Each end of a cylinder's slider needs closing: to keep two guide strips in, keep chips out and hold a rubber scraper. 6,000 a year.

Heights are from the bore axis. The slider's end is 50 mm wide, from 5.5 to 33.5 mm high; customers' tool plates lie on its top. It has a central tunnel, 15 mm wide up to 28.5 mm, and two M3 threads at 26 mm, 16 mm either side of centre, for 10 mm button-head screws. The legs reach round rails whose tips are 19.5 mm from centre, with upper flanks rising inward at 15° from 14.5 mm and lower flanks falling inward at 30° from 12.4 mm; the barrel's top is at 16 mm. Below the rails the barrel's neck is 14.2 mm from centre, and ribs under the legs reach up to 5.1 mm. The strips lie 0.05 to 1.55 mm off those flanks. The scraper is T-shaped and 5.2 mm thick: 18 mm wide from 20 to 24 mm, 7 mm wide below. The part may stand out 20 mm, and must not touch the rails.

The outline is intricate but the loads are small, so it is a moulding in glass-filled nylon, parted on the face that meets the slider. The outside has 3° of draft.

It is 7 mm thick: the scraper's 5.2 mm plus a 1.8 mm front wall. The rest is cored from the slider's side to a 1.8 mm rim, with bosses round the screws, which keeps most walls near that thickness. The shoulders under the scraper's head stay 3.4 mm thick, the legs' lips 3.6 mm, and the ties from the bosses to the top 4.3 mm. They may sink a little in the mould, but towards the barrel that only widens the gap, and on the top nothing bears. The top is 0.6 mm below the load face, so a tool plate never bears on it.

The legs follow the rails with a 0.5 mm gap. The rim beside that gap covers the strips' ends and shuts them in.

The screws seat 4.5 mm from the slider. That sinks their 1.65 mm heads below the face and leaves 5.5 mm of thread in the slider. A tab, 14.6 mm wide and 2 mm long, enters the tunnel and centres the cover sideways.

The model, in CadQuery:

```python
"""Slider cover."""

from math import cos, radians, tan
import cadquery as cq

BORE = 20
MOULD_R = 0.5  # corners of mouldings
BARREL_TOP = 16
RAIL_Y, RAIL_Z, LOWER_FLANK = 19.5, (12.4, 14.5), 30
UPPER_FLANK = 15
BAND_T = 0.15
OUTER_Z = 15.7
SLIDER_W = 50
SLIDER_BOTTOM = 5.5
LOAD_Z = 33.5
SLIDER_R = 2
SLIDER_TOP_R = 0.6
TUNNEL_W, TUNNEL_TOP, LIP_Y, RUN_GAP = 15, 28.5, 14.7, 0.5
COVER_T, COVER_DRAFT, COVER_STEP, COVER_EDGE_R = 7, 3, 0.6, 0.6
COVER_WALL, COVER_RIM, COVER_PILOT, SCRAPER_WALL = 1.8, 1.8, 2, 1.5
COVER_SCREW_Y = 16
COVER_SCREW_Z = 26
COVER_HOLE = 3.4
COVER_SINK_D = 6.2
COVER_SEAT = 4.5
COVER_BOSS = 8.6
SCRAPER_W = 7
SCRAPER_HEAD_W = 18
SCRAPER_Z = (20, 24)
SCRAPER_PRELOAD = 0.4


def drafted(outline, height, draft):
    """A prism along x that narrows by the draft and keeps its corners sharp."""
    end = outline.offset2D(-height * tan(radians(draft)), "intersection")[0].translate(cq.Vector(0, 0, height))
    prism = cq.Solid.makeLoft([outline, end], True)
    return cq.Workplane(obj=prism.moved(cq.Plane.named("YZ").location))


def both_sides(half):
    return half + [(-y, z) for y, z in reversed(half)]


def upper_flank(y, gap=0):
    """The point at y that lies gap off the rail's upper flank."""
    return y, RAIL_Z[1] + (RAIL_Y - y) * tan(radians(UPPER_FLANK)) + gap / cos(radians(UPPER_FLANK))


def lower_flank(y, gap=0):
    return y, RAIL_Z[0] - (RAIL_Y - y) * tan(radians(LOWER_FLANK)) - gap / cos(radians(LOWER_FLANK))


def flank_at(z, gap=0):
    """The point at height z that lies gap off the rail's upper flank."""
    return RAIL_Y - (z - upper_flank(RAIL_Y, gap)[1]) / tan(radians(UPPER_FLANK)), z


def cover_outline(inset=0):
    """Its legs reach round the rails as the slider's do, and shut the guide strips in."""
    gap, top = RUN_GAP + inset, LOAD_Z - COVER_STEP
    tip, lip = RAIL_Y + gap, LIP_Y + 2 * inset
    rail = both_sides([
        (lip, SLIDER_BOTTOM), lower_flank(lip, gap), lower_flank(tip, gap), upper_flank(tip, gap), flank_at(BARREL_TOP + gap, gap),
    ])
    return (
        cq.Sketch()
        .push([(0, (top + SLIDER_BOTTOM) / 2)])
        .rect(SLIDER_W - 2 * inset, top - SLIDER_BOTTOM - 2 * inset)
        .reset()
        .vertices("<Y").fillet(SLIDER_R + 0.5 - inset)
        .reset()
        .vertices(">Y").fillet(2 * SLIDER_TOP_R)
        .reset()
        .polygon(rail + rail[:1], mode="s")
    )


def scraper_outline(play=0):
    bottom = OUTER_Z + BAND_T - SCRAPER_PRELOAD - play
    return both_sides([
        (SCRAPER_W / 2 + play, bottom), (SCRAPER_W / 2 + play, SCRAPER_Z[0] - play),
        (SCRAPER_HEAD_W / 2 + play, SCRAPER_Z[0] - play), (SCRAPER_HEAD_W / 2 + play, SCRAPER_Z[1]),
    ])


def cover_rooms():
    """What is cored out of a cover from the slider's side, and the scraper's pocket."""
    outline = (
        cover_outline(COVER_RIM)
        # wall round the scraper
        .push([(0, SCRAPER_Z[1] + COVER_RIM - BORE / 2)])
        .rect(SCRAPER_HEAD_W + 2 * SCRAPER_WALL, BORE, mode="s")
        .reset()
        # screw bosses, tied to the top
        .push([(s * COVER_SCREW_Y, COVER_SCREW_Z) for s in (1, -1)])
        .circle(COVER_BOSS / 2, mode="s")
        .reset()
        .push([(s * COVER_SCREW_Y, COVER_SCREW_Z + COVER_BOSS / 2) for s in (1, -1)])
        .rect(COVER_BOSS / 2, COVER_BOSS, mode="s")
        .reset()
        .clean()
        .wires()
        .val()
    )
    outline = outline.offset2D(-MOULD_R - 0.1)[0]
    outline = outline.offset2D(MOULD_R + 0.1)[0]  # rounds the corners
    rooms = drafted(outline, COVER_T - COVER_WALL, 1).faces(">X").edges().fillet(0.4)
    scraper = cq.Wire.makePolygon([cq.Vector(y, z, 0) for y, z in scraper_outline(0.1)], close=True)
    return rooms.union(drafted(scraper, COVER_T - COVER_WALL, 1))


cover = (
    drafted(cover_outline().wires().val(), COVER_T, COVER_DRAFT)
    .faces(">X").edges()
    .filter(lambda e: abs(e.Center().y) > SLIDER_W / 2 - 3 or e.Center().z > TUNNEL_TOP or e.Center().z < SLIDER_BOTTOM + 1)
    .fillet(COVER_EDGE_R)
    .cut(cover_rooms())
)

# pilot in the slider's tunnel
pilot_w, pilot_h = TUNNEL_W - 0.4, COVER_RIM - 0.2
pilot_draft = 2 * COVER_PILOT * tan(radians(5))
pilot = (
    cq.Workplane("YZ", origin=(0, 0, SCRAPER_Z[1] + COVER_RIM / 2))
    .rect(pilot_w, pilot_h)
    .workplane(offset=-COVER_PILOT)
    .rect(pilot_w - pilot_draft, pilot_h - pilot_draft)
    .loft(ruled=True)
)
cover = cover.union(pilot)

for s in (1, -1):
    sink = cq.Solid.makeCone(
        COVER_SINK_D / 2, COVER_SINK_D / 2 + 0.1, COVER_T - COVER_SEAT,
        cq.Vector(COVER_SEAT, s * COVER_SCREW_Y, COVER_SCREW_Z), cq.Vector(1, 0, 0),
    )
    hole = cq.Workplane("YZ").center(s * COVER_SCREW_Y, COVER_SCREW_Z).circle(COVER_HOLE / 2).extrude(COVER_T)
    cover = cover.cut(cq.Workplane(obj=sink)).cut(hole)

result = cover
```
